This part keeps a rolling camera head from being pulled out of its crawler, and it is also one fixed face of the head's slip clutch. It turns with the spindle, whose tail is Ø9 with two flats 8 mm apart, and sits against the step where the tail begins. On its front side it runs, greased, on the end of a bronze bush of 18 mm bore and 22 mm outside. On its rear side a brass gear's Ø18 hub is pressed against it with 200 N; the clutch slips at 0.55 N m over two faces. A pinion's collar turns beside it, 11.2 mm from the spindle's axis. Air at 1 bar in the hull pushes the Ø20 sealed spindle outward. Yearly need: 40.

One washer can do both jobs if it can't turn on the spindle. I cut it by laser from 1 mm sheet of 304 stainless, which gives a hard, flat partner for both the bronze and the brass once its edges are deburred on both sides. The rim runs on the bush's end face, and a burr left by the laser would score the bronze there.

The hole is Ø9.2 with flats 8.15 mm apart, so it slides over the tail and is keyed by it. It carries half of the clutch's torque, about 0.28 N m.

The outside is Ø21. That covers most of the bush's end face and still clears the pinion's collar by 0.7 mm. The air pushes the spindle with 314 mm² × 0.1 N/mm² = 31 N. On the ring of contact, some 92 mm², that is only 0.3 MPa, so the greased face should last. The plate reaches past the hub's Ø18 face, so the clutch's pressure is even.

The model, in CadQuery:

```python
"""Thrust plate. It is clamped on the spindle's step, runs on the bush's end, and is one face of the roll clutch."""

import cadquery as cq

THRUST_PLATE_D = 21
THRUST_PLATE_T = 1
ROLL_CLUTCH = dict(d=9, pitch=0.75, flats=8, outside=18, spring_t=0.45, spring_h=0.7, nut=12, nut_h=2)  # 200 N

clutch = ROLL_CLUTCH
d = THRUST_PLATE_D
thickness = THRUST_PLATE_T

bore = (
    cq.Workplane("XY")
    .circle(clutch["d"] / 2 + 0.1)
    .extrude(thickness)
    .intersect(cq.Workplane("XY").rect(clutch["flats"] + 0.15, clutch["outside"]).extrude(thickness))
)
result = cq.Workplane("XY").circle(d / 2).extrude(thickness).cut(bore)
```
